- What it does: one sits on each end of a cross pin that locks a drone's folding arm. The user draws both back with the fingers.
- Pin: 8 mm across with two flats 5.9 mm apart. Each end has a shoulder and an M3 thread 7 mm long.
- The pin slides in slots 6 mm high through two cheeks. Its shoulders stand 0.3 mm outside them. The knobs must keep the pin from slipping out sideways.
- Room: the nearest wall stands 19.2 mm from the shoulder, and there are plates 20 mm above and below the axis. Fingers must fit too.
- Force: up to 8 N on the pin, shared by two knobs. Travel 7 mm, square to the pin.
- Dirt, spray, gloves; it must be easy to find.
- 3,600 a year.

Four newtons on each knob is little, so the shape follows from grip, room and keeping the pin in. It is turned from 6061-T6 and anodised red to be seen.

The inner face seats on the pin's shoulder, 0.3 mm clear of the cheek, so it doesn't drag as the pin slides. The neck is 8 mm across. It can't enter the 6 mm slot, so the two knobs hold the pin endways.

Past 4 mm the neck widens to 9 mm, where the fingers push. The knob is 12 mm long and leaves 7.2 mm to the wall. That is narrow for a glove, so the finger comes from the front and pushes the knob back.

The M3 thread runs through to a cup in the outer end, 6 mm wide and 3 mm deep. This leaves 9 mm of thread for the pin's 7 mm, so the knob always seats on the shoulder. Thread lock keeps it there.

The part in build123d (millimetres):

```python
"""Latch knob."""

from build123d import *

LEAD_IN = 0.5
KNOB_D, KNOB_NECK, KNOB_L, KNOB_CUP = 9, (8, 4), 12, (6, 3)
LOW = (Align.CENTER, Align.CENTER, Align.MIN)
UP = (0, 0, 1)
DOWN = (0, 0, -1)


def hole(at, along, d, depth):
    with Locations(Plane(at, z_dir=along)):
        Cylinder(d / 2, depth, align=LOW, mode=Mode.SUBTRACT)


def spin(profile):
    """Revolves a profile of (radius, z) about the z axis."""
    with BuildSketch(Plane.XZ) as section:
        Polygon(*profile, align=None)
    revolve(section.sketch, Axis.Z)


KNOB = ((0, 0), (KNOB_NECK[0] / 2, 0), (KNOB_NECK[0] / 2, KNOB_NECK[1]), (KNOB_D / 2, KNOB_NECK[1] + 1), (KNOB_D / 2, KNOB_L - LEAD_IN), (KNOB_D / 2 - LEAD_IN, KNOB_L), (0, KNOB_L))

with BuildPart() as part:
    spin(KNOB)
    hole((0, 0, KNOB_L), DOWN, *KNOB_CUP)
    hole((0, 0, 0), UP, 3, KNOB_L)

result = part.part
```
